- Lower half of a clamp that holds a quadcopter's arm on its centre plate; two such clamps, 43 mm apart, hold each arm.
- The arm is an octagonal aluminium tube, 25 mm across flats, give or take 0.25 mm, with corners rounded to 2 mm radius, lying on a flat. Its axis is 15 mm above the plate.
- An upper half with M3 threads 16 mm either side of the axis is drawn down by bolts from under the plate, at 0.8 N m each, about 1.3 kN.
- A 2 mm dowel on the centreline locates the saddle in a 2.1 mm hole in the plate; at the inner clamp it also enters the tube.
- Rotor lift of 40 N, 395 mm from the aircraft's centre, presses the arm into the inner saddle, 114 mm out, with 220 N.
- The arm must not turn or rattle; vibration is constant.
- 400 a year.

Tube tolerance is the problem: a seat that fits all five lower faces would grip none of them reliably. This seat bears only on the two slanted flats, which centre the tube and stop it turning. The bottom and side faces are relieved by 0.2 mm.

The saddle stops 0.5 mm short of the arm's axis. With a matching upper half the gap is 1 mm. A tube 0.25 mm under size closes it by only 0.35 mm, so the bolts still grip.

It is milled from 6061-T6 and anodised: 39 mm wide, 14.5 mm high and 7 mm along the arm. The bolt holes are 3.2 mm. The slanted flats push the saddle's sides apart with up to 1.3 kN, which the 2.3 mm web under the tube holds in tension: 1,300 / (2.3 × 5) = 113 MPa beside the dowel, against a yield of 275. The dowel is pressed into a 2 mm hole in that web.

CAD program (build123d, mm):

```python
"""Clamp saddle, drawn upside down: the arm's axis is Z, and the face that lies on the plate is at y = 15."""

import math
from build123d import *

M3_CLEAR = 3.2
ARM_AF = 25
CLAMP_W, CLAMP_T, CLAMP_BOLT = 39, 7, 16
CLAMP_SPLIT, CLAMP_RELIEF = 1, 0.2  # the smallest tube is gripped before the halves meet, and the largest drops in
CENTRE_GAP = 30
DOWEL_D = 2


def four_ways(quarter):
    """An outline that is symmetric about X and Y, from its points between +X and +Y."""
    half = quarter + [(-x, y) for x, y in reversed(quarter)]
    return half + [(-x, -y) for x, y in half]


def clamp_half(hole):  # the tube's axis is Z; it bears on the two slanted flats
    flat, slant = ARM_AF / 2 + CLAMP_RELIEF, ARM_AF / math.sqrt(2)
    with BuildPart() as clamp:
        with BuildSketch() as section:
            with Locations((0, CLAMP_SPLIT / 2)):
                Rectangle(CLAMP_W, (CENTRE_GAP - CLAMP_SPLIT) / 2, align=(Align.CENTER, Align.MIN))
            fillet(section.vertices(), 0.5)
            with BuildSketch(mode=Mode.SUBTRACT) as notch:
                Polygon(*four_ways([(flat, slant - flat), (slant - flat, flat)]), align=None)
                fillet(notch.vertices(), 2.2)
        extrude(amount=CLAMP_T / 2, both=True)
        with BuildSketch(Plane.XZ):
            with Locations((CLAMP_BOLT, 0), (-CLAMP_BOLT, 0)):
                Circle(hole / 2)
        extrude(amount=CENTRE_GAP, both=True, mode=Mode.SUBTRACT)
    return clamp.part


blank = clamp_half(M3_CLEAR)
with BuildPart() as saddle:
    add(blank)
    with Locations(Rot(90, 0, 0)):
        Cylinder(DOWEL_D / 2, 2 * CENTRE_GAP, mode=Mode.SUBTRACT)

result = saddle.part
```
